This gear drives the reaming spindle of a handheld tyre tool. Measure along the spindle from the front face of its rear ball bearing.

- Spindle: 11.97 mm across. A key 2 mm wide lies from 0.5 to 6.5 mm and stands up to 6.8 mm from the axis.
- Bearing: the inner ring is 14.9 mm across; the shield beside it must not be touched.
- A circlip holds the gear from the front, at 7 mm.
- Motor pinion: 14 teeth, module 0.8, 20°, profile shift +0.3, teeth from 1 to 7 mm. Its axis is 24.15 mm away, of which 0.15 mm is allowance for the printed housing.
- The housing's side walls are 19.6 mm from the spindle's axis.

Peak torque is 0.55 N m and the working speed about 430 rpm, in grease. Yearly need: 25.

The pinion and centre distance settle the teeth: 2 x 24 / 0.8 − 14 = 46, a ratio of 3.29. A shift of −0.3 balances the pinion's and keeps the standard centre distance. It also brings the tip diameter down to 37.9 mm, which clears the side walls by 0.6 mm.

Peak tooth force is only 0.55 / 0.0184 = 30 N, so wear matters more than strength. I choose 42CrMo4, hobbed and hardened, with the bore ground afterwards to 12 mm.

The teeth are 6 mm wide, to match the pinion. A hub 1 mm long fills the space to the bearing. At 14.8 mm across it touches the inner ring and misses the shield. The keyway is 2.05 mm wide, so the gear slides over its key, and its floor at 7 mm from the axis clears the key's top by 0.2 mm.

The part in build123d (millimetres):

```python
"""Spindle gear. Teeth from z = 0 up, a short hub below, the keyway on +x.

z = 0 lies 1 mm ahead of the rear bearing's front face; GEAR_X and REAR_BEARING_X are measured from the tool's rear face.
"""

import math
from build123d import *

LEAD_IN, CHAMFER = 0.4, 0.3  # of printed and of machined fits
MODULE = 0.8
PRESSURE_ANGLE = 20
BACKLASH = 0.05  # taken off each tooth
PITCH = math.pi * MODULE
GEAR_TEETH = 46
SHIFT = 0.3  # plus on the pinion, minus on the gear
GEAR_X, GEAR_W = 160, 6
BEARING = (12, 21, 5)  # 6801: bore, outside, width
REAR_BEARING_X = 154
SPINDLE_D = BEARING[0]
KEY_B = 2
KEY_IN_HUB = 1
HUB_KEYWAY_W = KEY_B + 0.05  # D10: the gear slides over the key
HUB_D, HUB_L = 14.8, GEAR_X - REAR_BEARING_X - BEARING[2]
CUT = Mode.SUBTRACT
UP = (Align.CENTER, Align.CENTER, Align.MIN)


def block(x, y, z, mode=Mode.ADD):
    """A box between two values of x, y and z."""
    with Locations((min(x), min(y), min(z))):
        Box(max(x) - min(x), max(y) - min(y), max(z) - min(z), align=(Align.MIN,) * 3, mode=mode)


def barrel(d, start, end, mode=Mode.ADD):
    """A cylinder from one point to another."""
    way = Vector(end) - Vector(start)
    with Locations(Plane(start, z_dir=way)):
        Cylinder(d / 2, way.length, align=UP, mode=mode)


def countersink(d, mouth, way, to_d=0):
    """A cone of 90 degrees, d across at the mouth of a hole that runs that way."""
    with Locations(Plane(mouth, z_dir=way)):
        Cone(d / 2, to_d / 2, (d - to_d) / 2, align=UP, mode=CUT)


def bore(d, mouth, end, lead_in=LEAD_IN):
    """A hole with a chamfered mouth."""
    barrel(d, mouth, end, CUT)
    countersink(d + 2 * lead_in, mouth, Vector(end) - Vector(mouth), d)


def tip_diameter(teeth, shift=0):
    return MODULE * (teeth + 2 + 2 * shift)


def gear_outline(teeth, shift=0):
    """The sketch of an involute spur gear with a tooth on +x."""
    pressure = math.radians(PRESSURE_ANGLE)
    pitch_r, tip_r = MODULE * teeth / 2, tip_diameter(teeth, shift) / 2
    base_r, root_r = pitch_r * math.cos(pressure), tip_r - 2.25 * MODULE
    thickness = PITCH / 2 + 2 * shift * MODULE * math.tan(pressure) - BACKLASH
    low_r = max(base_r, root_r)

    def half_angle(r):
        roll = math.acos(min(1, base_r / r))
        return thickness / (2 * pitch_r) + math.tan(pressure) - pressure - math.tan(roll) + roll

    def polar(r, angle):
        return r * math.cos(angle), r * math.sin(angle)

    radii = [low_r + (tip_r - low_r) * (k / 4) ** 1.5 for k in range(5)]
    step, foot = 2 * math.pi / teeth, half_angle(low_r)
    with BuildSketch() as outline:
        with BuildLine():
            for middle in (k * step for k in range(teeth)):
                for side in (-1, 1):
                    Spline(*[polar(r, middle + side * half_angle(r)) for r in radii])
                    if low_r > root_r:
                        Line(polar(root_r, middle + side * foot), polar(low_r, middle + side * foot))
                ThreePointArc(*[polar(tip_r, middle + side * half_angle(tip_r)) for side in (-1, 0, 1)])
                ThreePointArc(*[polar(root_r, middle + angle) for angle in (foot, step / 2, step - foot)])
        make_face()
    return outline.sketch


with BuildPart() as gear:
    extrude(gear_outline(GEAR_TEETH, -SHIFT), GEAR_W, dir=(0, 0, 1))
    barrel(HUB_D, (0, 0, -HUB_L), (0, 0, 0))
    bore(SPINDLE_D, (0, 0, -HUB_L), (0, 0, GEAR_W), CHAMFER)
    block((0, SPINDLE_D / 2 + KEY_IN_HUB), (-HUB_KEYWAY_W / 2, HUB_KEYWAY_W / 2), (-HUB_L, GEAR_W), CUT)

result = gear.part
```
